This disc closes the outer side of a scrubber's rear wheel, where the hub's face lies 4 mm deep inside the tyre in a round recess of 235 mm. In its middle the hub has a 52 mm bore with a lead-in of 54 mm at its mouth, into which a cap with a 51.6 mm shank, a 66 mm flange and an O-ring that stands 53 mm across is pushed later and must still come out for service. The wheel turns at walking pace through water and detergent, bystanders should see at a glance that it is turning, the disc may not stand out beyond the tyre, and 600 are needed a year.

Nothing loads this disc, so looks, water and the recess decide. I rout it from ABS sheet, which takes detergent and can be glued to the hub's face. A 4 mm sheet fills the recess by itself, so a glue film of 0.2 mm makes it stand out beyond the tyre by as much. The sheet is therefore 3 mm thick, and its face lies 0.8 mm inside. A diameter of 234 mm leaves 0.5 mm all round.

The middle hole is 55 mm, larger than the hub's bore, so that the bore guides the cap, not the cover. A hole of 52.4 mm is too small: the cap's 53 mm O-ring scrapes past the sharp edge on its way in and out, and a disc glued 0.5 mm off centre reaches 0.3 mm over the bore. At 55 mm the hole clears the ring by 0.5 mm even off centre, and the cap's 66 mm flange still hides the edge.

To make the turning visible, five petals are sunk into the face, open at the rim and narrowing toward the centre. They are 1.5 mm deep, so 1.5 mm of sheet remains under them, which is enough for a disc that is glued down and carries nothing. They are cut with the outline on the same router, and a pocketed sheet needs no mould at this number.

The model, in OpenSCAD:

```openscad
// Wheel cover.

$fn = 360;

COVER_T = 3;  // with its glue it stays inside the recess, which is 4 deep
COVER_D = 234;
COVER_HOLE = 55;  // clears the cap's O-ring, even if the disc is glued off centre
PETALS = 5;
PETAL_OUTER = [126, 41];  // corner beyond the rim: x, half width
PETAL_INNER = [52, 15];  // corner near the hub, before rounding: x, half width
PETAL_R = 16;
PETAL_DEPTH = 1.5;

eps = 0.01;

// A petal along +x, with its two inner corners rounded.
module petal() {
    flank = atan2(PETAL_OUTER.y - PETAL_INNER.y, PETAL_OUTER.x - PETAL_INNER.x);
    reach = PETAL_R / tan((90 + flank) / 2);  // from the corner to the start of its arc
    hull() {
        for (side = [-1, 1])
            translate([PETAL_INNER.x + PETAL_R, side * (PETAL_INNER.y - reach)])
                circle(PETAL_R);
        polygon([
            [PETAL_OUTER.x, -PETAL_OUTER.y],
            [PETAL_OUTER.x, PETAL_OUTER.y],
            [PETAL_INNER.x + PETAL_R, 0]
        ]);
    }
}

module wheel_cover() {
    difference() {
        cylinder(d = COVER_D, h = COVER_T);
        translate([0, 0, -eps])
            cylinder(d = COVER_HOLE, h = COVER_T + 2 * eps);
        for (k = [0 : PETALS - 1])
            rotate([0, 0, k * 360 / PETALS])
                translate([0, 0, COVER_T - PETAL_DEPTH])
                    linear_extrude(PETAL_DEPTH + eps)
                        petal();
    }
}

wheel_cover();
```
